Two planetary stages run inside this housing, which is also the outside of a greased 36 mm gearbox; 900 are needed a year. With its motor-side end as zero, planets of 17 teeth (module 0.5, 20°, profile shift 0.21) circle at 7.25 mm radius from 2.15 to 7.15 mm and from 10.45 to 15.45 mm, on carriers 21 mm across, and the end caps meet it at 0 and 21 mm with spigots 24.95 mm across and 1.5 mm long, the motor-side one with a thrust plate of 24.7 × 0.5 mm on its end. Four M2.5 tie screws pass on a 29.5 mm circle, and at stall each planet of the second set presses on a tooth with 94 N.

The planets settle the tooth count: 2 × 7.25 / 0.5 + 17 = 46. Cutting one set of teeth right through serves both stages and keeps them in line.

The piece is turned from 42CrMo4 tube, 36 mm outside, then broached, drilled and blackened against rust. At stall the load is 94 / 5 = 19 N per millimetre of tooth.

Each end has a recess 25 mm across and 2.1 mm deep. It takes the 1.5 mm spigot and the 0.5 mm thrust plate with 0.1 mm to spare. It is also wider than the tooth roots, at 24.5 mm, so the broach runs out freely. Equal ends let the ring go in either way round.

The tooth tips lie on 22.4 mm, 0.7 mm clear of the carriers. A 0.4 mm chamfer at both tooth ends leads the planets in.

The part in build123d (millimetres):

```python
"""Ring gear."""

from math import acos, cos, degrees, pi, radians, sin, tan
from build123d import *

CLEARANCE = {2.5: 2.7, 3: 3.4, 4: 4.5}
EDGE = 0.3  # edge break and lead-in
GEARBOX_D = 36
RING_L = 21
RECESS_D, RECESS_L = 25, 2.1
TIE_SCREWS = 4
TIE_CIRCLE_D = 29.5
TIE_ANGLE = 45
MODULE, PRESSURE_ANGLE = 0.5, 20
RING_TEETH = 46
PLANET_SHIFT = 0.21
BACKLASH = 0.03  # off each tooth
ROOT_R = 0.3 * MODULE
TOOTH_LEAD = 0.4  # chamfer on the ends of teeth that slide into mesh
RING_TIP_D = 22.4


def polar(radius, angle):
    return radius * cos(radians(angle)), radius * sin(radians(angle))


def spaced(count, start=0):
    return [start + k * 360 / count for k in range(count)]


def half_section(*points):
    """The sketch that a turned piece is revolved from, through (diameter, z) points."""
    with BuildSketch(Plane.XZ) as section:
        with BuildLine():
            Polyline(*[(d / 2, z) for d, z in points], close=True)
        make_face()
    return section.sketch


def sleeve(bore, outside, length, z=0, edge=EDGE):
    """Half section of a ring with all four edges broken."""
    top = z + length
    return half_section((bore + 2 * edge, z), (outside - 2 * edge, z), (outside, z + edge), (outside, top - edge),
                        (outside - 2 * edge, top), (bore + 2 * edge, top), (bore, top - edge), (bore, z + edge))


def tip_diameter(teeth, shift):
    return MODULE * (teeth + 2 + 2 * shift)


def gear_outline(teeth, shift, tip_d=None, root_d=None, backlash=BACKLASH):
    """Involute teeth, the first on +x."""
    alpha = radians(PRESSURE_ANGLE)
    tip = (tip_d or tip_diameter(teeth, shift)) / 2
    root = (root_d or MODULE * (teeth - 2.5 + 2 * shift)) / 2
    base = MODULE * teeth / 2 * cos(alpha)
    start = max(base, root)
    radii = [start + (tip - start) * f for f in (0, 0.1, 0.3, 0.6, 1)]
    at_base = (pi / 2 + 2 * shift * tan(alpha) - backlash / MODULE) / teeth + tan(alpha) - alpha
    flank = [(r, degrees(at_base - tan(acos(base / r)) + acos(base / r))) for r in radii]
    foot, land, step = flank[0][1], flank[-1][1], 360 / teeth
    with BuildSketch() as outline:
        with BuildLine():
            for a in spaced(teeth):
                for side in (-1, 1):
                    Spline(*[polar(r, a + side * half) for r, half in flank])
                    if root < base:
                        Line(polar(root, a + side * foot), polar(base, a + side * foot))
                ThreePointArc(polar(tip, a - land), polar(tip, a), polar(tip, a + land))
                ThreePointArc(polar(root, a + foot), polar(root, a + step / 2), polar(root, a + step - foot))
        make_face()
        if root < base:
            fillet(outline.vertices().filter_by(lambda v: Vector(v).length < root + 0.01), ROOT_R)
    return outline.sketch


def ring_teeth():
    """The toothed opening of the ring gear, with a gap on +x."""
    return gear_outline(RING_TEETH, PLANET_SHIFT, tip_diameter(RING_TEETH, PLANET_SHIFT) + MODULE / 2, RING_TIP_D, -BACKLASH)


with BuildPart() as ring:
    revolve(sleeve(RECESS_D, GEARBOX_D, RING_L))
    low, high = RECESS_L, RING_L - RECESS_L
    revolve(half_section((RECESS_D, low), (RECESS_D, high), (RING_TIP_D + 2 * TOOTH_LEAD, high), (RING_TIP_D - 2 * TOOTH_LEAD, high - 2 * TOOTH_LEAD),
                         (RING_TIP_D - 2 * TOOTH_LEAD, low + 2 * TOOTH_LEAD), (RING_TIP_D + 2 * TOOTH_LEAD, low)))
    extrude(ring_teeth(), RING_L, mode=Mode.SUBTRACT)
    with PolarLocations(TIE_CIRCLE_D / 2, TIE_SCREWS, TIE_ANGLE):
        Hole(CLEARANCE[2.5] / 2)

result = ring.part
```
